A greased steel hinge in a powered knee brace is pried sideways with up to 45 N m while its tongue swings through 98°, and needs a thrust washer on each side of that tongue: ten a year. The fork's gap is 9 mm and the tongue 6.9 mm thick; both have round heads of 34 mm about a 10 mm pin. A fixed 6 mm dowel crosses the gap 12 mm from the pin's axis and runs in a slot of the tongue.

The tilt has to be caught as far from the pin as possible. I therefore make the washer as large as the heads, 34 mm: 45 N m across that width is 1.3 kN at the rims, where a smaller ring would see more.

Two washers of 1 mm fill the gap to within 0.1 mm. A second hole, 6.19 mm wide, fits over the dowel, so the washer stands still in the fork and slides only on the tongue. The bore is 10.2 mm, so the pin does not carry it. Hard-rolled phosphor bronze runs well on greased steel and comes as strip of the right thickness. The outline is cut by laser, and tumbling takes off the burr that would score the tongue.

The part in OpenSCAD (millimetres):

```openscad
// Knee washer. The stop pin keeps it from turning, so that it slides only on the tongue

$fn = 96;

KNEE_RANGE = 98;
OUTER_R = 17;
KNEE_STOP_SEAT = 5.99;
KNEE_STOP_AT = 12;
KNEE_STOP_TURN = -KNEE_RANGE / 2;  // on the fork's front, so that the slot lies opposite the tongue's neck
KNEE_PIN_D = 10;
THRUST_WASHER_T = 1;
WASHER_PLAY = 0.2;
eps = 0.01;

function polar(r, angle) = [r * cos(angle), r * sin(angle)];

KNEE_STOP = polar(KNEE_STOP_AT, KNEE_STOP_TURN);

module hole(d, length) {
    translate([0, 0, -eps])
        cylinder(d = d, h = length + 2 * eps);
}

module ring(outside, bore, length) {
    difference() {
        cylinder(d = outside, h = length);
        hole(bore, length);
    }
}

module washer() {
    difference() {
        ring(2 * OUTER_R, KNEE_PIN_D + WASHER_PLAY, THRUST_WASHER_T);
        translate(KNEE_STOP)
            hole(KNEE_STOP_SEAT + WASHER_PLAY, THRUST_WASHER_T);
    }
}

washer();
```
